Two folding propeller blades turn on posts that stand out from a cast hub. This part joins the free ends of the posts.

- The posts are 44 mm apart. Each ends in a spigot 5.97 mm in diameter (h8) and 1.8 mm long, placed to 0.03 mm and tapped M4.
- At 5,000 rpm each blade pulls its post outward with 880 N, near the post's middle. Take half of that at the free end.
- A 14 mm spring washer round each post presses on this part with 20 N.
- Two M3 button-head screws at ±10 mm from the centre hold the hub to the motor. They must be turned with a 2 mm key while this part is on, and must not fall out in the field.
- 40,000 a year, used outdoors.

The pulls are equal and opposite, so a flat tie between the posts balances them. It is stamped from 2 mm 5052-H32, as a slot shape 15 mm wide with rounded ends.

The tie must not depend on screw friction. Each spigot therefore fits a 6.03 mm hole with a tolerance of +0.018 mm, finished on the mill with its partner in one clamping. Spigots and holes are each placed within a circle 0.03 mm across, so their spacings can differ by 0.06 mm. The least play of 0.06 mm just takes that up; 6 mm holes would leave only 0.03 mm, and at worst the plate would not go on. The price is that the posts can spread by up to 0.16 mm in all before both spigots bear. Beside a hole 9 x 2 mm of metal is left, and 440 N gives 24 MPa. The plate is 0.2 mm thicker than the spigot is long, so the M4 screw clamps the plate and not the spigot.

The 15 mm width covers the 14 mm spring washers. Two 3.2 mm holes over the hub's screws pass the key but not the heads, so the screws stay captive. There is a third such hole in the centre.

CAD program (CadQuery, mm):

```python
"""Hub plate. Ties the two posts by their spigots against the blades' pull. The hub's two screws lie captive above it, and are driven through it."""

import cadquery as cq

M3_CLOSE = 3.2
PIVOT_X = 22
EYE_OD = 16
PLATE_T = 2
HUB_SCREW_X = 10
POST_TIP_D = 6
POST_TIP_PLAY = 0.03  # the spigots are this much under POST_TIP_D, and their holes this much over

plate = (
    cq.Workplane("XY")
    .slot2D(2 * PIVOT_X + EYE_OD - 1, EYE_OD - 1)
    .extrude(PLATE_T)
)
plate = plate.cut(
    cq.Workplane("XY")
    .pushPoints([(HUB_SCREW_X, 0), (-HUB_SCREW_X, 0), (0, 0)])
    .circle(M3_CLOSE / 2)
    .extrude(PLATE_T)
)
plate = plate.cut(
    cq.Workplane("XY")
    .pushPoints([(PIVOT_X, 0), (-PIVOT_X, 0)])
    .circle((POST_TIP_D + POST_TIP_PLAY) / 2)
    .extrude(PLATE_T)
)

result = plate
```
